This piece holds a bait door's release inside a float. Datum: the bolt's axis at the inner wall's dry face; x across the float, y along the boat, z up, in mm. The inner wall leans 2.6°, x falling as z rises. The outer wall faces it at about x = 129, leans 2.6° the other way and turns about as much in plan, x rising with y; both are ABS.

A 13 mm bush on the axis ends at x = 13.5. The 8 mm bolt draws in by 5. Its level 4 mm cross pin, at x = 21.7 with the bolt out and 47.3 from head to clip, must stop the bolt and keep it from turning.

The solenoid, 50 x 36 x 31, starts at x = 40.5 with its top at z = 16.8, under a 3 mm plate with holes at x = 65.5, y = ±22.5. It lifts out upward, weighs 0.28 kg with its plate, and pulls itself towards the bolt with up to 125 N. Hard landings, damp air. 200 yearly.

Bush, pin and solenoid must share one axis between two sloping walls, so one printed PA12 piece locates them all.

A foot bonded to the inner wall takes the bush in a 13.3 mm bore. Two 3 mm ribs, 37.2 apart, pass either side of the solenoid and run on to a 45 x 26 pad on the outer wall. Held at one end only, the solenoid's weight would peel the foot off in a hard landing. Held at both, it loads the bonds in shear and still bends them, but less. The ribs are deepest by the foot, so its bond takes the most: about 31 N mm for each newton at x = 65.5, or 41 if the pad's end gives like a hinge, against 65.5 on the foot alone.

The pin runs in slots 10 x 4.6. Their near ends stop the bolt when it is out, and 6 mm of travel lets the solenoid finish its 5 mm stroke first. The cheeks measure 46.7 across, which leaves the pin 0.6 of play.

Shoulders on the ribs stand before the plate's front edge. At 125 N on two faces of 3 x 3 they see about 7 MPa. Two posts take the plate's screws from above.

CAD program (CadQuery, mm):

```python
"""Main carrier. Its ribs run on across the float to a second pad, so that the solenoid hangs between both walls and neither bond carries it alone."""

import math
import cadquery as cq

STATIONS = [
    (-1, 0, 190, 0, 212, 0), (1, 55, 191, 26, 212, 10), (4, 105, 193, 52, 212, 20), (7, 146, 196, 76, 214, 32), (16, 181, 207, 95, 224, 43),
    (55, 186, 228, 100, 240, 46), (105, 192, 250, 100, 258, 46), (150, 194, 273, 99, 278, 46), (195, 196, 297, 98, 300, 46), (260, 196, 327, 97, 328, 46),
    (345, 193, 370, 95, 366, 46), (435, 185, 422, 92, 410, 46), (500, 178, 460, 90, 440, 46), (540, 173, 483, 89, 460, 46), (578, 169, 502, 87, 478, 46),
    (614, 165, 519, 83, 494, 43), (643, 151, 530, 70, 504, 32), (657, 113, 535, 50, 506, 20), (673, 60, 539, 26, 506, 10), (691, 0, 541, 0, 506, 0)]
WALL = 3
GLUE = 0.2
DRAFT = 2.6
SLOPE = math.tan(math.radians(DRAFT))
ROOF_Z = 163
TUNNEL = 44
OVERHANG = 12
STERN_TUNNEL, FLARE_X, BOW_TAPER = 72, (120, 240), 2  # the tunnel between the floats widens towards the stern, and a little at the stems
FLOAT = [(0, 170, 474, 474, 28, 10), (0, 155, 492, 494, 14, 10), (0, 141, 510, 513, 0, 10), (15, 139, 528, 535, 0, 4), (40, 137, 548, 558, 0, 1),
         (68, 134, 560, 580, 0, 0), (88, 108, 571, 604, 0, 0), (112, 60, 585, 630, 0, 0), (132, 21, 604, 641, 0, 0), (150, 20, 628, 645, 0, 0),
         (180, 19, 630, 648, 0, 0), (208, 18, 638, 651, 0, 0), (228, 18, 638, 651, 0, 0)]
PILOT = 2.3
DOOR_T = 1
DOOR_FLANGE = 10
CURL_R = 1.65
DOOR_AXIS = (6 - TUNNEL, ROOF_Z - 4)
RELEASE_X = 314
BOLT_D = 8
STROKE = 5
BUSH_D = 13
BUSH_S = (-6, 13.5)
PLUNGER_S, YOKE_PLATE_T, CARRIER_LOW, RIB_T, STRUT_H, FAR_PAD = 16.5, 3, -10, 3, 18, (26, 3)
CLEVIS_PINS = {4: (50, 6, 1, 2.2), 3: (40, 5, 0.8, 1.6)}  # by diameter: length, head, cross hole and its distance from the end, as ISO 2341 B


class Solenoid:
    """An open frame in its catalogue size."""
    length, width, axis, eye, nose, spring = 50, 36, 16.8, 4, 11, 8


BOLT_DROP = DOOR_FLANGE + BOLT_D / 2 + 0.05 - CURL_R - DOOR_T  # the bolt's axis below the door's hinge
BOLT_Z = DOOR_AXIS[1] - BOLT_DROP
RELEASE_Y = TUNNEL + SLOPE * (ROOF_Z - BOLT_Z) + WALL
UP = cq.Vector(0, 0, 1)
SIDES = (1, -1)


def blend(points, t, closed=True):
    """The point at t on the cubic B-spline of these control points."""
    i, n = math.floor(t), len(points)
    f = t - i
    weights = (1 - f) ** 3, 3 * f ** 3 - 6 * f * f + 4, -3 * f ** 3 + 3 * f * f + 3 * f + 1, f ** 3

    def pick(k):
        if closed or 0 <= k < n:
            return points[k % n]
        return points[0] + (points[1] - points[0]) * k if k < 0 else points[-1] + (points[-1] - points[-2]) * (k - n + 1)

    return sum((pick(i - 1 + k) * (w / 6) for k, w in enumerate(weights)), cq.Vector())


def two_halves(points):
    """The closed curve through these points as two edges, which meet amidships."""
    n, first = len(points), len(points) // 4 - 1
    ways = [((points[(k + 1) % n] - points[k - 1]) * 8 - points[(k + 2) % n] + points[k - 2]) * (1 / 12) for k in range(n)]
    runs = (range(first, n - first + 1), range(-first, first + 1))
    return cq.Wire.assembleEdges([
        cq.Edge.makeSpline([points[k] for k in run], tangents=[ways[run[0]], ways[run[-1]]], parameters=[float(k) for k in range(len(run))], scale=False)
        for run in runs])


def surface(net):
    """Rows of points on a net's surface, each with its outward normal."""
    rings, e = net(), 0.0001
    columns = [([blend(r, k / 2) for r in rings], [blend(r, k / 2 + e) for r in rings]) for k in range(2 * len(rings[0]))]
    rows = []
    for t in (j / 4 for j in range(4 * len(rings) - 3)):
        points = [blend(a, t, False) for a, _ in columns]
        rows.append([(p, ((blend(b, t, False) - p) * (1 / e)).cross((blend(a, t + e, False) - p) * (1 / e)).normalized()) for p, (a, b) in zip(points, columns)])
    return rows


def skin(net, depth=0):
    """The solid inside a net's surface, that much below it."""
    rows = [[p - normal * depth for p, normal in row] for row in surface(net)]
    for k in (0, -1):
        rows[k] = [cq.Vector(p.x, p.y, round(rows[k][0].z, 3)) for p in rows[k]]
    return cq.Solid.makeLoft([two_halves(row) for row in rows])


def beam(x):
    """The rim's half width along the side."""
    side = STATIONS[4:16]
    a, b = next(((a, b) for a, b in zip(side, side[1:]) if x <= b[0]), side[-2:])
    return a[1] + (b[1] - a[1]) * (x - a[0]) / (b[0] - a[0])


def tunnel(x, more=0):
    """The tunnel's half width at its roof; its narrow part may be so much wider."""
    aft, fore = FLARE_X
    return STERN_TUNNEL + (TUNNEL + more - STERN_TUNNEL) * min(max((x - aft) / (fore - aft), 0), 1)


def float_net():
    rings, brim = [], FLOAT[-2][0]
    for z, aft, fore, nose, tuck, bilge in FLOAT:
        xs, flare = [aft, aft + 24, *(aft + 24 + (fore - aft - 64) * k / 6 for k in range(1, 7)), fore], SLOPE * (ROOF_Z - min(z, brim)) + tuck
        inner = [(x, tunnel(x, bilge) + flare) for x in (aft + 24, max(FLARE_X[0], aft / 2 + 112), *(FLARE_X[1] + dx for dx in (-35, 0, 35)), (FLARE_X[1] + fore) / 2, nose - 50)]
        outer = [beam(x) - OVERHANG - SLOPE * (brim - min(z, brim)) - tuck for x in xs]
        step, stem = tunnel(aft, bilge) + flare, tunnel(fore, bilge) + BOW_TAPER + flare
        stern = [(aft + 2, outer[0] - 1), (aft, (step + outer[0]) / 2), (aft, step + 2)]
        bow = [(nose - 8, stem - tuck / 3), (0.8 * nose + 0.2 * fore + 2, (stem + outer[-1]) / 2 + 4), (fore - 8, outer[-1] - 2)]
        side = list(zip(xs, outer))[-2:0:-1]
        rings.append([cq.Vector(x, y, z) for x, y in side[-4:] + stern + inner + bow + side[:-4]])
    return rings


def places(u):
    """A solenoid's eye, its spring clip, and the face and the middle of its frame along the bolt, with the current off."""
    face = PLUNGER_S + u.nose + u.spring + STROKE
    return PLUNGER_S + u.nose / 2 - 0.3, PLUNGER_S + u.nose, face, face + u.length / 2


def post_screws(u):
    return [(places(u)[3], s * (u.width / 2 + 4.5)) for s in SIDES]


def cheek(u):
    """Half the carrier's width at its slots: the bolt's pin has a little play between its head and its clip."""
    length, _, hole, end = CLEVIS_PINS[u.eye]
    return (length - end - hole / 2) / 2 - 0.3


def carrier(u):
    """Bonded to the dry face of a wall, with the bolt along x. The solenoid hangs between its ribs; the bolt's pin runs in their slots,
    which stop the bolt and keep it from turning."""
    (eye, _, face, middle), half, wall, low = places(u), u.width / 2 + RIB_T + 0.6, BUSH_S[1] + 2.5, CARRIER_LOW
    end, top, slot = middle + u.length / 3, u.axis + YOKE_PLATE_T, (STROKE + 1 + u.eye, u.eye + 0.6)
    slot_x = eye + (STROKE + 1) / 2
    body = (
        cq.Workplane("XZ")
        .polyline([(GLUE - SLOPE * low, low), (wall, low), (wall, 9), (4, 13), (GLUE - SLOPE * 13, 13)])
        .close()
        .extrude(half, both=True)
    )
    for s in SIDES:
        rib = (
            cq.Workplane("XZ", origin=(0, s * (half - RIB_T), 0))
            .polyline([(4, low), (face - 3, low), (face + 12, u.axis - STRUT_H), (end, u.axis - STRUT_H), (end, u.axis),
                       (face - 0.2, u.axis), (face - 0.2, top), (face - 8, top), (4, 13)])
            .close()
            .extrude(-s * RIB_T)
        )
        body = body.union(rib)
    cheeks = (
        cq.Workplane("XY")
        .pushPoints([(slot_x, s * (half + cheek(u)) / 2) for s in SIDES])
        .box(slot[0] + 5, cheek(u) - half, slot[1] + 5)
    )
    posts = cq.Workplane("XY", origin=(0, 0, u.axis)).pushPoints(post_screws(u))
    bush = cq.Workplane("YZ", origin=(BUSH_S[1], 0, 0))
    return (
        body.union(cheeks)
        .union(posts.circle(3.5).extrude(-11))
        .cut(posts.circle(PILOT / 2).extrude(-9))
        .cut(bush.circle(BUSH_D / 2 + 0.15).extrude(-20))
        .cut(bush.circle(BOLT_D / 2 + 0.4).extrude(4, both=True))
        .cut(cq.Workplane("XZ").center(slot_x, 0).slot2D(*slot).extrude(cheek(u), both=True))
    )


release = cq.Location(cq.Vector(RELEASE_X, RELEASE_Y, BOLT_Z), cq.Vector(0, 0, 1), 90)

u = Solenoid
hull = skin(float_net, WALL).moved(release.inverse)
across = cq.Edge.makeLine(cq.Vector(50, 0, STRUT_H / 2), cq.Vector(250, 0, STRUT_H / 2))
hit = max(across.intersect(hull).Vertices(), key=lambda v: v.X)
point = hit.Center()
normal = min(hull.Faces(), key=lambda f: f.distance(hit)).normalAt(point)
inward = normal if normal.x < 0 else normal * -1
wall, half = cq.Plane(point + inward * (1.5 * GLUE), UP.cross(inward), inward), u.width / 2 + RIB_T + 0.6

struts = (
    cq.Workplane("XY", origin=(0, 0, u.axis - STRUT_H))
    .pushPoints([(places(u)[3] + 5, s * (half - RIB_T / 2)) for s in SIDES])
    .box(wall.origin.x, RIB_T, STRUT_H, centered=(False, True, False))
)
beyond = cq.Workplane(wall).workplane(offset=FAR_PAD[1] / 2).rect(200, 200).extrude(-200)
pad = (
    cq.Workplane(wall)
    .placeSketch(cq.Sketch().rect(2 * half + 2, FAR_PAD[0]).vertices().fillet(3))
    .extrude(FAR_PAD[1])
)

result = carrier(u).union(struts).cut(beyond).union(pad)
```
